- A dark window in a field robot's nose. People in front must read a lit signal tower through it, but not look into bare machinery by day.
- Datum: middle of the nose face's lower edge, measured up the face.
- The opening is symmetrical: 1,064 mm wide at 63 mm up, and 1,380 mm wide at 686 mm up.
- It is fixed from behind, on a 4 mm rubber seal that laps the opening by 25 mm above and below, and by 31 mm (foot) to 19 mm (top) at the sides. The seal's outer edge is 1,114 mm wide at 38 mm up, and 1,430 mm wide at 711 mm up.
- The tower comes no nearer than 190 mm behind the face.
- Sun, hail, stones and vibration; the steel around it expands far less than plastic.
- 10 a year.

A flat plastic sheet nearly 1.4 m wide would drum and bulge. I give the pane a sunken middle, so that its sloping sides stiffen it. Smoked polycarbonate takes stones without shattering and shows a lit lamp while hiding what is dark. Plain polycarbonate yellows and turns brittle in the sun, so the sheet must be one with a UV-protected side, and that side faces out.

At ten a year vacuum forming fits: one simple mould and 3 mm sheet, which comes out about 2.7 mm thick. The sides slope outward by 33°, so the pane leaves the mould easily. Radii of 25 mm between the sides and 10 mm round the back keep the sheet from thinning at the corners.

The dish is 130 mm deep near the bottom and only 25 mm near the top, which clears the tower. A flat flange, 673 mm high, covers the whole seal. It is bonded there, and the rubber takes up the difference in expansion. After forming, the flange is trimmed to the seal's outer edge, 1,114 mm wide at the foot and 1,430 mm at the top, with the seal's corner radii of 40 mm at the foot and 20 mm at the top. A rectangle would be simpler to cut, but the seal narrows toward its foot: the lower corners would hang free up to 158 mm past it, 4 mm from the steel, and rattle on it.

The part in CadQuery (millimetres):

```python
"""Window. Smoked and vacuum formed; its flange is bonded behind the face.

y runs up the face from its lower edge. z = 0 is the flange's front, which lies on the seal, 4 behind the face.
"""

import cadquery as cq

WINDOW, WINDOW_T, WINDOW_LAP = ((532, 63), (690, 686)), 2.7, 25  # lower and upper corner, along the face; sheet of 3 mm, as formed
WINDOW_BACK, WINDOW_DRAFT = ((150, 130), (655, 25)), 0.65  # edges of its sunken middle, with their depth; the sides' slope


def symmetric(half):
    """An outline from its half at plus x."""
    return [*half, *[(-p[0], *p[1:]) for p in reversed(half)]]


def window_tub():
    """The hollow of the window's sunken part, as a solid behind the face."""
    (x0, v0), (x1, v1) = WINDOW
    back = [(x0 + (x1 - x0) * (v - v0) / (v1 - v0) - WINDOW_DRAFT * deep, v, -deep) for v, deep in WINDOW_BACK]
    rim, floor = symmetric([(x0, v0, 0), (x1, v1, 0)]), symmetric(back)
    sides = [[rim[i - 1], rim[i], floor[i], floor[i - 1]] for i in range(4)]
    faces = [
        cq.Face.makeFromWires(cq.Wire.makePolygon([cq.Vector(*p) for p in points], close=True))
        for points in (rim, floor, *sides)
    ]
    return (
        cq.Workplane(obj=cq.Solid.makeSolid(cq.Shell.makeShell(faces)))
        .edges()
        .filter(lambda e: e.BoundingBox().zmax > -1 > e.BoundingBox().zmin)
        .fillet(25)
        .faces()
        .sort(lambda f: f.Area())[-2]
        .edges()
        .fillet(10)
        .solids()
    )


(x0, v0), (x1, v1) = WINDOW
flange = symmetric([(x0 + WINDOW_LAP, v0 - WINDOW_LAP), (x1 + WINDOW_LAP, v1 + WINDOW_LAP)])  # the seal's outer edge, so that no corner hangs free
outline = (
    cq.Sketch()
    .polygon([*flange, flange[0]])
    .vertices("<Y")
    .fillet(40)
    .reset()
    .vertices(">Y")
    .fillet(20)
    .reset()
)

tub = window_tub()
window = (
    tub.shell(WINDOW_T)
    .union(tub)
    .cut(cq.Workplane("XY").box(2000, 2000, 50, centered=(True, True, False)))
    .union(cq.Workplane("XY").placeSketch(outline).extrude(-WINDOW_T))
    .cut(tub)
)

result = window
```
